A single-acting lift cylinder needs an end piece that guides its rod, closes the barrel and stops the piston. Heights are from the barrel's end face, up positive.

- Rod: 30 mm, hard-chromed, stroke 100 mm.
- Barrel: 50 mm outside. The 40 mm bore starts at -21. Above that the mouth may be opened and threaded to 45 mm.
- At full lift the piston's top reaches -27 in normal use. If it runs on, it may push up with 15 kN.
- With the rod down, a 20 mm cross pin passes over the barrel with its underside at +8.
- The rod side holds air, not pressure. It breathes through a filter in the barrel's side at -13.2, and oil film must not creep out past the end piece.
- Dust must be wiped off the rod.
- The piece comes off for seal changes. 300 a year.

The rod slides in this part, so I make it from phosphor bronze, which runs on chrome without a separate bush. It is turned, with 29 mm of guide length.

- An M45 x 1.5 thread holds it. At 15 kN its 5.5 mm of full thread sees about 40 MPa of shear.
- The rim is 50 mm across like the barrel, and 6 mm high, which leaves 2 mm under the cross pin. Two 4 mm holes in it take a pin spanner.
- The spigot ends at -26, 1 mm above the piston's normal top. Its O-ring groove lies from -24 to -21.2, inside the 40 mm bore.
- A 36 mm seat in the rim holds the rod wiper.

Air has to pass the O-ring to reach the filter. A 2 mm hole runs up inside the wall and turns outward at -13.2. It leaves 0.7 mm of bronze to the rod's bore and 0.7 mm to the O-ring groove, so its place must be held closely.

The part in build123d (millimetres):

```python
"""Gland. Its rim bears on z = 0."""

import math
from build123d import *

LEAD = 0.5


def polar(at, length, angle):
    return (at[0] + length * math.cos(math.radians(angle)), at[1] + length * math.sin(math.radians(angle)))


BORE = 40
BARREL_D = 50
RAM_D = 30
GLAND_L = 26
GLAND_RIM = 6
GLAND_THREAD = (45, 1.5, 10)
GLAND_ORING = (36, 2, 2)
WIPER = (36, 3)
VENT_DEPTH = 13.2
AIR_WAY = (2, 16.7)
POINT = 0.5 / math.tan(math.radians(59))  # height of a drill's point, in diameters


def ring_of(diameter, count, start=0, at=(0, 0)):
    return [polar(at, diameter / 2, start + 360 * k / count) for k in range(count)]


def facing(at, way):
    """A place whose z points along way."""
    return Location(Plane(at, x_dir=(0, 1, 0) if abs(Vector(way).normalized().X) > 0.999 else Vector(1, 0, 0) - Vector(way).normalized() * Vector(way).normalized().X, z_dir=way))


def outline(*corners):
    """A polygon through (x, y) or (x, y, corner radius), facing +z."""
    area = sum(a[0] * b[1] - a[1] * b[0] for a, b in zip(corners, corners[1:] + corners[:1]))
    face = Face(Wire.make_polygon([c[:2] for c in corners[:: 1 if area > 0 else -1]]))
    for x, y, *r in corners:
        if r and r[0]:
            face = face.fillet_2d(r[0], [face.vertices().sort_by_distance((x, y, 0))[0]])
    return face


def turned(*profile, mode=Mode.ADD):
    """Revolves (radius, z) about z."""
    revolve(Plane.XZ * outline(*profile), Axis.Z, mode=mode)


def drill(points, d, top=0, depth=None):
    with Locations(*[(x, y, top) for x, y in points]):
        Hole(d / 2, depth)


def blind(at, out, d, core, thread, depth):
    """A blind tapped hole at a face that looks along out."""
    section = outline((0, 1), (d / 2, 1), (d / 2, -thread), (core / 2, -thread), (core / 2, -depth), (0, -depth - POINT * core))
    revolve(facing(at, out) * (Plane.XZ * section), Axis(at, out), mode=Mode.SUBTRACT)


ROD_PLAY = 0.06
GLAND_SPIGOT = BORE - ROD_PLAY
GLAND_RELIEF, GLAND_GROOVE, GLAND_PINS = (42.6, 2.5), (36.8, 2.8), (4, 43, 4)  # thread relief, O-ring groove, pin spanner holes

(thread, _, length), spigot, (neck, relief), (root, width) = GLAND_THREAD, GLAND_SPIGOT / 2, GLAND_RELIEF, GLAND_GROOVE
groove = GLAND_ORING[2] - GLAND_L
with BuildPart() as gland:
    turned((RAM_D / 2, -GLAND_L), (spigot - LEAD, -GLAND_L), (spigot, LEAD - GLAND_L), (spigot, groove), (root / 2, groove), (root / 2, groove + width), (spigot, groove + width), (spigot, 1 - length), (thread / 2 - 1, 1 - length), (thread / 2, 2 - length), (thread / 2, -relief), (neck / 2, -relief), (neck / 2, 0), (BARREL_D / 2, 0), (BARREL_D / 2, GLAND_RIM), (WIPER[0] / 2, GLAND_RIM), (WIPER[0] / 2, GLAND_RIM - WIPER[1]), (RAM_D / 2, GLAND_RIM - WIPER[1]))
    drill(ring_of(GLAND_PINS[1], 2), GLAND_PINS[0], GLAND_RIM, GLAND_PINS[2])
    blind((AIR_WAY[1], 0, -GLAND_L), (0, 0, -1), AIR_WAY[0], AIR_WAY[0], 1, GLAND_L - VENT_DEPTH + 1)  # from the rod side, past the O-ring
    blind((spigot, 0, -VENT_DEPTH), (1, 0, 0), AIR_WAY[0], AIR_WAY[0], 1, spigot - AIR_WAY[1])

result = gland.part
```
